This seal closes the joint between the lower and upper halves of a garden robot's body against rain and a hose (IP45). The joint is a flat loop about 1.34 m long, about 490 mm by 254 mm overall, with corners down to 10 mm radius along its middle. The upper half has a downward-facing channel, 4.9 mm wide at its floor; the lower half's wall, 3.1 mm wide at its top, enters it and stops 2.4 mm short of that floor. Fourteen screws, up to 141 mm apart, pull the halves together. The seal must stay in the channel while the upper half is turned over and lowered, and survive repeated opening. Yearly need: 30,000.

The gap is fixed at 2.4 mm, so the free height sets the squeeze. A section 3 mm high is squeezed by a fifth, which leaves some reserve for uneven walls between screws. In silicone of 40 Shore, with a modulus of some 1.6 MPa, that takes about 2 N per mm: a long strip can swell only sideways, which with the friction on its faces doubles the plain 1.6 x 0.2 x 3 = 1 N. So it takes 2.7 kN in all, about 190 N a screw on average and up to 240 N beside the widest gap; the 3.9 mm tapping screws hold several times that. A harder grade would bow the halves between the screws.

The section is 3 mm wide, matching the wall. Squeezed, it swells to about 3.8 mm and still has room in the channel.

That leaves it loose when the upper half is turned over. So 28 round pips of 5.3 mm, one every 48 mm or so, are wider than the channel and grip its sides. No glue is needed, and the ring can be replaced.

It is compression moulded as a closed loop in its final outline. A cut cord would have a butt joint to leak, and would have to be bent round the 10 mm corners.

The model, in FreeCAD:

```python
"""Housing seal. A ring of 40 Shore silicone, 3 x 3. Its pips are wider than the housing's channel and hold it there; the tub's wall squeezes it by a fifth."""

import math
import FreeCAD as App
import Part
from FreeCAD import Vector

FALL = 4  # the joint of tub and housing falls toward the nose
RIM_Z = 144.6
SEAL_H = 2.4
SEAL_SQUEEZE = 0.6
RIM = [(0, -121, 300), (82, -106, 40), (103, -91, 16), (104.5, -55, 8), (127, -40, 16), (127, 310, 70), (92, 364, 50), (0, 374, 300)]


def tilted(z, fall):
    return App.Placement(Vector(0, 0, z), App.Rotation(Vector(1, 0, 0), -fall))


def both(half):
    """A right half and its mirror image, anticlockwise."""
    return [*half, *((-p[0], *p[1:]) for p in reversed(half) if p[0])]


def rounded(corners, inset=0):
    """A closed outline through corners (x, y, radius), anticlockwise, moved inward by inset."""
    arcs = []
    for before, (x, y, r), after in zip([corners[-1], *corners], corners, [*corners[1:], corners[0]]):
        at = Vector(x, y, 0)
        u = (at - Vector(before[0], before[1], 0)).normalize()
        v = (Vector(after[0], after[1], 0) - at).normalize()
        turn = math.atan2(u.cross(v).z, u.dot(v))
        way, left = math.copysign(1, turn), Vector(-u.y - v.y, u.x + v.x, 0).normalize()
        at, r = at + left * (inset / math.cos(turn / 2)), max(r - way * inset, 0.4)
        reach = r * math.tan(abs(turn) / 2)
        arcs.append((at - u * reach, at + left * (way * r * (1 / math.cos(turn / 2) - 1)), at + v * reach))
    edges = []
    for a, b in zip(arcs, [*arcs[1:], arcs[0]]):
        edges += [Part.Arc(*a).toShape(), Part.makeLine(a[2], b[0])]
    return Part.Wire(edges)


def ring(half, z, inset=0, fall=0):
    """A symmetric plan as a wire at height z, falling toward the nose."""
    corners = [(x, y / math.cos(math.radians(fall)), r) for x, y, r in both(half)]
    return rounded(corners, inset).transformed(tilted(z, fall).toMatrix())


def tiers(*wires):
    return Part.makeLoft(list(wires), True, True)


def along(wire, share):
    """The point at a share of the wire's length."""
    rest = share * wire.Length
    for edge in wire.Edges:
        if rest <= edge.Length:
            return edge.valueAt(edge.getParameterByLength(rest))
        rest -= edge.Length


def band(z0, z1, outer, inner):
    """A wall that follows the rim; outer and inner are its insets."""
    wall = tiers(ring(RIM, z0, outer, FALL), ring(RIM, z1, outer, FALL))
    return wall.cut(tiers(ring(RIM, z0, inner, FALL), ring(RIM, z1, inner, FALL)))


SEAL_PIPS, SEAL_PIP_D = 28, 5.3

foot, top = RIM_Z - SEAL_SQUEEZE, RIM_Z + SEAL_H
path = ring(RIM, foot, 2, FALL)
room = band(foot, top, -2, 6)
pips = []
for k in range(SEAL_PIPS):
    at = along(path, (k + 0.5) / SEAL_PIPS)
    pips.append(room.common(Part.makeCylinder(SEAL_PIP_D / 2, 7, at - Vector(0, 0, 2))))
seal = band(foot, top, 0.5, 3.5).multiFuse(pips).removeSplitter()

result = seal
Part.show(result)
```
